- Interrupts the light of an overrun sensor at each end of a linear axis. It rides on the carriage.
- Datum: the carriage's flat side, which is flush with the beam's side; heights from the beam's underside.
- Fixing: two M3 threads in the carriage, 26 apart, at height 76. The flat side reaches down to height 62.
- Sensors: 238 either side of the beam's middle. Each slot runs from 4.2 to 9.2 out from the datum, open at the top, with its floor at height 50 and its light at 54.5.
- Timing: the light must still pass at 230 of travel, and must be dark from the buffers' first touch at 235 until they are squashed, at about 242.
- A finger may press the tip inward with 30 N. Dry indoor air.
- 500 a year.

The timing sets the blade's width. At 10 mm wide and centred on the carriage, it darkens the sensor from 233 to 243. That leaves 3 mm after the working stroke, and still covers the squashed buffers.

I cut it from 1.52 mm stainless 304, which needs no coating. The foot is 40 × 11 with two 3.4 mm holes. From it the blade steps out, so that its outer face is 8 mm from the carriage, then drops to height 53. In the slot it has 2.3 mm on the inside, 1.2 outside and 3 below, and its tip reaches 1.5 mm past the light.

The step is too short for a press brake, so a joggle die forms both bends in one stroke, with 1.6 mm inner radii.

A 30 N push at the tip, 16 mm below the foot, gives 480 N·mm. On a section of 10 × 1.52 that is 125 MPa, below this steel's yield of about 210.

The part in FreeCAD (millimetres):

```python
"""Flag. x = 0 is the carriage's flat side, y = 0 its middle; heights are from the beam's underside."""

import FreeCAD as App
import Part
from FreeCAD import Vector

CLEAR = {3: 3.4, 4: 4.5, 5: 5.5, 6: 6.6}
FLAG_L, FLAG_Z0, FLAG_Z1, FLAG_T, FLAG_R, FLAG_CORNER = 40, 69, 80, 1.52, 1.6, 1.5
FLAG_PITCH, FLAG_SCREW_Z = 26, 76
BLADE_W, BLADE_OUT, BLADE_Z0, BLADE_Z1 = 10, 8, 53, 67
SIDES = (-1, 1)


def edges_at(shape, spots):
    """The edges across the blade whose middles are at these (x, z)."""
    return [e for e in shape.Edges
            if any(e.CenterOfMass.distanceToPoint(Vector(x, 0, z)) < 1e-4 for x, z in spots)]


inner, outer = FLAG_R, FLAG_R + FLAG_T

plate = Part.makeBox(FLAG_T, FLAG_L, FLAG_Z1 - FLAG_Z0, Vector(0, -FLAG_L / 2, FLAG_Z0))
plate = plate.makeFillet(FLAG_CORNER, [e for e in plate.Edges if abs(e.Length - FLAG_T) < 1e-4])

corners = [(0, FLAG_Z0), (0, BLADE_Z1 - FLAG_T), (BLADE_OUT - FLAG_T, BLADE_Z1 - FLAG_T),
           (BLADE_OUT - FLAG_T, BLADE_Z0), (BLADE_OUT, BLADE_Z0), (BLADE_OUT, BLADE_Z1),
           (FLAG_T, BLADE_Z1), (FLAG_T, FLAG_Z0)]
profile = Part.makePolygon([Vector(x, -BLADE_W / 2, z) for x, z in corners + corners[:1]])
blade = Part.Face(profile).extrude(Vector(0, BLADE_W, 0))
blade = blade.makeFillet(inner, edges_at(blade, [(BLADE_OUT - FLAG_T, BLADE_Z1 - FLAG_T), (FLAG_T, BLADE_Z1)]))
blade = blade.makeFillet(outer, edges_at(blade, [(0, BLADE_Z1 - FLAG_T), (BLADE_OUT, BLADE_Z1)]))

flag = plate.fuse(blade).removeSplitter()
for side in SIDES:
    flag = flag.cut(Part.makeCylinder(CLEAR[3] / 2, FLAG_T, Vector(0, side * FLAG_PITCH / 2, FLAG_SCREW_Z),
                                      Vector(1, 0, 0)))

result = flag
Part.show(result)
```
